- Clamps a swing handle to a cabinet door from behind, and earths it through the door's paint (0.1 ohm or less).
- Datum: shaft axis on the door's front face, y up, z outward; mm.
- Door: 2 thick, sometimes 1.5; cut-out 25 wide, from y 12.75 to −73.25.
- Passing through: a round boss, 24.6 across, at the datum; a lock cover centred at y −60, 24.6 wide, from 11.3 below to 11.6 above, with an R14.5 arch over its middle 17.4; lower corners R7.5, upper corners and the arch's feet R2.
- The cover's flange, 27.2 wide, is pressed forward at z −9.
- Two M4 screws at y −21.5 and −38.5, 625 N each, into bosses ending at z −7.7. Retaining washers, 6.2×0.5, lie in front.
- Free area on the door's back: 40×120.
- Need: 50,000 a year. No welding.

A single pressed U does the clamping and the earthing. It is 2 mm S355 cold-forming strip, zinc plated; this grade takes the 1 mm inside bend.

The flanges stand 28 mm apart inside. That clears the cover's flange and lands them on the door 1.5 mm outside the cut-out. The web's front face lies at z −9, where it presses the cover.

Each flange carries two pointed teeth, 57 mm apart, that stand 0.7 mm above the end lands. Nearly all the screw force therefore goes into four points, which cut the paint and bite about 0.1 mm into a 2 mm door.

The windows follow boss and cover with 0.15 mm of room. They come within 0.6 mm of the bends, so they are pierced after forming; pierced first, they would pull out of shape. The screw holes are 4.5 mm, and with the washers 0.8 mm remains before the bosses, which covers the thinner door.

The model, in CadQuery:

```python
"""Bracket."""

import math

import cadquery as cq

PLAY = 0.1
DISH_L = 120
SPAN = 60  # shaft to cylinder
MIDDLE = -SPAN / 2
BODY_R = 12.3
POST_YS = (MIDDLE + 8.5, MIDDLE - 8.5)
BRACKET_W, BRACKET_L, BRACKET_T, BRACKET_Z, BEND_R = 32, 101, 2, -11, 1
BRACKET_BOW, LAND_Z, WAIST_Z, TOOTH_Z, TOOTH_PITCH, FLANGE_END_R = 0.7, -2.6, -3.5, -1.9, 57, 1.5  # as on a 2 mm door, with the teeth 0.1 deep in it
WEB_Z, WEB_W = BRACKET_Z + BRACKET_T, BRACKET_W - 2 * (BRACKET_T + BEND_R)
COVER_UP = 11.6
COVER_DOWN = 11.3
COVER_R = 7.5
COVER_ARCH = 14.5


def level(z, y=0):
    """The workplane parallel to the door at height z, with its origin y above the axis."""
    return cq.Workplane("XY", origin=(0, y, z))


def cover(plane, height, grow=0):
    """The lock cover's shape, a box with an arch, larger by grow on every side."""
    side, up, down, arch = BODY_R + grow, COVER_UP + grow, COVER_DOWN + grow, COVER_ARCH + grow
    arch_x = math.sqrt(arch**2 - up**2)
    y = plane.plane.origin.y
    return (
        plane.moveTo(-side, -down)
        .lineTo(side, -down)
        .lineTo(side, up)
        .lineTo(arch_x, up)
        .threePointArc((0, arch), (-arch_x, up))
        .lineTo(-side, up)
        .close()
        .extrude(height)
        .edges("|Z and <Y")
        .fillet(COVER_R + grow)
        .edges("|Z")
        .filter(lambda e: abs(e.Center().x) < BODY_R - PLAY and e.Center().y > y)
        .fillet(2 - grow)
        .edges("|Z")
        .filter(lambda e: abs(e.Center().x) > BODY_R - PLAY and e.Center().y > y)
        .fillet(2 + grow)
    )


def flange_edge():
    """(y, z) along a flange's edge from the bottom up: land, tooth, waist, tooth, land."""
    low, high = MIDDLE - TOOTH_PITCH / 2, MIDDLE + TOOTH_PITCH / 2
    short, long = TOOTH_Z - LAND_Z, TOOTH_Z - WAIST_Z
    return [(MIDDLE - BRACKET_L / 2, LAND_Z), (low - short, LAND_Z), (low, TOOTH_Z), (low + long, WAIST_Z),
            (high - long, WAIST_Z), (high, TOOTH_Z), (high + short, LAND_Z), (MIDDLE + BRACKET_L / 2, LAND_Z)]


def bracket_holes():
    depth = BRACKET_T + BEND_R
    return (
        level(BRACKET_Z)
        .circle(BODY_R + 0.15)
        .extrude(depth)
        .union(cover(level(BRACKET_Z, -SPAN), depth, 0.15))
        .union(level(BRACKET_Z).pushPoints([(0, y) for y in POST_YS]).circle(4.5 / 2).extrude(depth))
    )


def bowed_web():
    x, y = WEB_W / 2, BRACKET_L / 2
    return (
        level(BRACKET_Z, MIDDLE)
        .moveTo(-x, y)
        .threePointArc((0, y + BRACKET_BOW), (x, y))
        .lineTo(x, -y)
        .threePointArc((0, -y - BRACKET_BOW), (-x, -y))
        .close()
        .extrude(BRACKET_T)
    )


edge = flange_edge()
channel = (
    level(WEB_Z)
    .box(BRACKET_W - 2 * BRACKET_T, 2 * DISH_L, BRACKET_W, centered=(True, True, False))
    .edges("|Y and <Z")
    .fillet(BEND_R)
)
bracket = (
    cq.Workplane("YZ")
    .polyline([(edge[0][0], BRACKET_Z), (edge[-1][0], BRACKET_Z), *edge[::-1]])
    .close()
    .extrude(BRACKET_W / 2, both=True)
    .edges("|X")
    .filter(lambda e: abs(e.Center().y - MIDDLE) > BRACKET_L / 2 - PLAY and e.Center().z > WEB_Z)
    .fillet(FLANGE_END_R)
    .edges("|Y and <Z")
    .fillet(BEND_R + BRACKET_T)
    .cut(channel)
    .union(bowed_web())
    .cut(bracket_holes())
)

result = bracket
```
